Join the left cheek of a screen frame to the robot's body, out of sight. A visitor may push or pull on that cheek with 100 N.

Measure from a datum 17 in front of the picture's centre: x to the robot's left, v up, depth back from the datum plane, which is parallel to the picture and leans back 4 degrees. The frame's inner face is flat and lies 4 ahead of that plane; no fastening may show on its front. The body is an upright, nearly elliptical barrel, 317 in half width and 332 in half length at the part's middle, its axis 348 behind the datum. It narrows upward: its half length is about 337 at the part's foot and 327 at its head. Behind the screen it is open out to x = 187. Its wall is 3 thick. Three tapping screws 3.5 x 13 come from inside, square to the wall, at x = 200 and v = -38, 0 and 38.

The monitor's case reaches to x = 184. A microphone, 9.7 in diameter with a 14 mm collar, must look out at x = 206, v = 26, and is put in from the side. Yearly need: 20.

The part bridges a gap of about 85 to 110 mm between a flat, leaning face and a curved body. Its rear face follows the barrel, so at 20 a year I print it in nylon.

The front is a plate of 30 x 106, 4 mm thick, which gives the adhesive some 3,000 mm². The rear is a pad 12 mm thick. The screws lose 3 mm in the body's wall and reach 10 mm into the pad, some 7 mm of it with full thread; their 2.8 pilot holes run right through the pad. A straight pull of 100 N is about 33 N a screw. A sideways push is worse: some 85 mm ahead of the wall, it pries the pad over its edge, 17 mm from the row of screws. If this part takes it alone, that is 100 x 85 / 17 = 500 N, or about 167 N a screw. On 77 mm² of thread (π x 3.5 x 7) it makes 2.2 MPa, which nylon bears easily.

Between plate and pad the block is hollow, with walls of 3 mm above and below and a thin web of 1 mm on the outer side. The side toward the monitor is open, so that the microphone can be brought in behind the plate. It pushes forward through a 10 mm hole until its collar stops against the plate. The part begins at x = 189, 5 mm clear of the monitor's case.

The part in FreeCAD (millimetres):

```python
"""Left bezel cleat, drawn in its place on the robot.

The origin is on the floor under the robot's middle: x to its left, y back, z up.
The brief's datum is the origin of FACE, at (0, -348, 856).
"""

import math

import FreeCAD as App
import Part
from FreeCAD import Vector

BARREL = [(100, 371, 418, 2.45), (230, 373, 418, 2.42), (360, 365, 415, 2.33), (490, 343, 394, 2.21), (620, 325, 365, 2.1),
          (750, 319, 343, 2.05), (880, 317, 329, 2.03), (1010, 314, 317, 2), (1140, 312, 312, 2), (1270, 312, 312, 2)]
WALL = 3.0                      # barrel, as formed
SEAM_DRAFT = 1.5                # degrees, where the halves meet
FACE = App.Placement(Vector(0, -348, 856), App.Rotation(Vector(1, 0, 0), 90 - 4))     # the screen leans back 4 degrees
BEZEL_WALL = 3.0
BEZEL_FLAT = 7
MIC_AT = (206, 26)
SNUG = 0.05
MIC_D = 10
PILOT = 2.8                     # for 3.5 tapping screws


def outward(azimuth):
    """Level direction, in degrees from straight ahead toward the left side."""
    t = math.radians(azimuth)
    return Vector(math.sin(t), -math.cos(t), 0)


def hole(d, centre, axis, depth=60):
    """Cylinder for a through hole, centred on a point."""
    axis = Vector(axis).normalize()
    return Part.makeCylinder(d / 2, depth, centre - axis * (depth / 2), axis)


def oval(a, b, n, azimuth):
    d = outward(azimuth)
    return d * (abs(d.x / a) ** n + abs(d.y / b) ** n) ** (-1 / n)


def spline(points, ends, steps):
    """Cubic spline through the points at these parameters, with these exact derivatives at its ends."""
    last = len(points) - 1
    knots = [steps[0], *steps, steps[-1]]
    poles = list(points)
    poles[0] = points[0] + ends[0] * ((steps[1] - steps[0]) / 3)
    poles[last] = points[last] - ends[1] * ((steps[last] - steps[last - 1]) / 3)

    # each inner point is a weighted mean of three neighbouring poles
    ratios = [0.0]
    for k in range(1, last):
        p, q, r, s, t = knots[k - 1:k + 4]
        before = (s - r) ** 2 / ((s - p) * (s - q))
        after = (r - q) ** 2 / ((t - q) * (s - q))
        pivot = 1 - before - after - before * ratios[-1]
        ratios.append(after / pivot)
        poles[k] = (points[k] - poles[k - 1] * before) * (1 / pivot)
    for k in range(last - 1, 0, -1):
        poles[k] = poles[k] - poles[k + 1] * ratios[k]

    curve = Part.BSplineCurve()
    curve.buildFromPolesMultsKnots([points[0], *poles, points[last]], [4] + [1] * (last - 1) + [4], steps, False, 3)
    return curve


def half_oval(z, a, b, n, da, db, run_out=15, draft=SEAM_DRAFT):
    """The front half of a level section, da and db inside its line, run out with draft past the middle."""
    bulge = 2 ** (0.5 - 1 / n)
    a, b, n = a - da, b - db, 1 / (0.5 - math.log2(((a + b) * bulge - da - db) / (a + b - da - db)))
    steps = [float(k) for k in (0, *range(2, 17), 18)]
    points = [oval(a, b, n, k * 10 - 90) + Vector(0, 0, z) for k in steps]
    ends = [Vector(math.tan(math.radians(draft)), s, 0) * (a * math.pi / 18) for s in (-1, 1)]
    bow = spline(points, ends, steps)
    back = [points[-1], Vector(a + 1, run_out, z), Vector(-a - 1, run_out, z), points[0]]
    return Part.Wire([bow.toShape(), *(Part.makeLine(p, q) for p, q in zip(back, back[1:]))])


def barrel(inset=0):
    """The front half of the body, so far inside its skin."""
    sections = []
    for k, (z, a, b, n) in enumerate(BARREL):
        low, high = BARREL[max(k - 1, 0)], BARREL[min(k + 1, len(BARREL) - 1)]
        da, db = (inset * math.hypot(1, (high[i] - low[i]) / (high[0] - low[0])) for i in (1, 2))
        sections.append(half_oval(z, a, b, n, da, db))
    return Part.makeLoft(sections, True, False, False, 8)


def behind(place, points):
    """Points and normals on the barrel's inner face that lie behind these points of a fitting."""
    skin = max(barrel(WALL).Faces, key=lambda f: f.Area).Surface
    found = []
    for x, y in points:
        line = Part.LineSegment(place.multVec(Vector(x, y, -150)), place.multVec(Vector(x, y, 0)))
        hit = line.intersectCS(skin)[0][0]
        point = Vector(hit.X, hit.Y, hit.Z)
        found.append((point, skin.normal(*skin.parameter(point))))
    return found


CLEAT_SCREWS = behind(FACE, [(200, v) for v in (-38, 0, 38)])


def make_left_bezel_cleat():
    """Bonded in the bezel's cheek and screwed from inside the shell; the left one holds the microphone."""
    cheek = BEZEL_FLAT - BEZEL_WALL
    room = Part.makeBox(40, 100, 130, Vector(MIC_AT[0] - 8 - 20, -50, cheek - 4 - 130))
    room = room.transformed(FACE.toMatrix()).cut(barrel(-12))

    cleat = Part.makeBox(30, 106, 130, Vector(MIC_AT[0] - 2 - 15, -53, cheek - 130))
    cleat = cleat.makeFillet(3, [e for e in cleat.Edges if abs(e.Length - 130) < 1e-6])
    cleat = cleat.transformed(FACE.toMatrix()).cut(barrel(-SNUG)).cut(room)

    for point, normal in CLEAT_SCREWS:
        cleat = cleat.cut(hole(PILOT, point, normal, 34))
    mic = FACE.multVec(Vector(MIC_AT[0], MIC_AT[1], 0))
    cleat = cleat.cut(hole(MIC_D, mic, FACE.Rotation.multVec(Vector(0, 0, 1)), 34))
    return cleat.removeSplitter()


result = make_left_bezel_cleat()
Part.show(result)
```
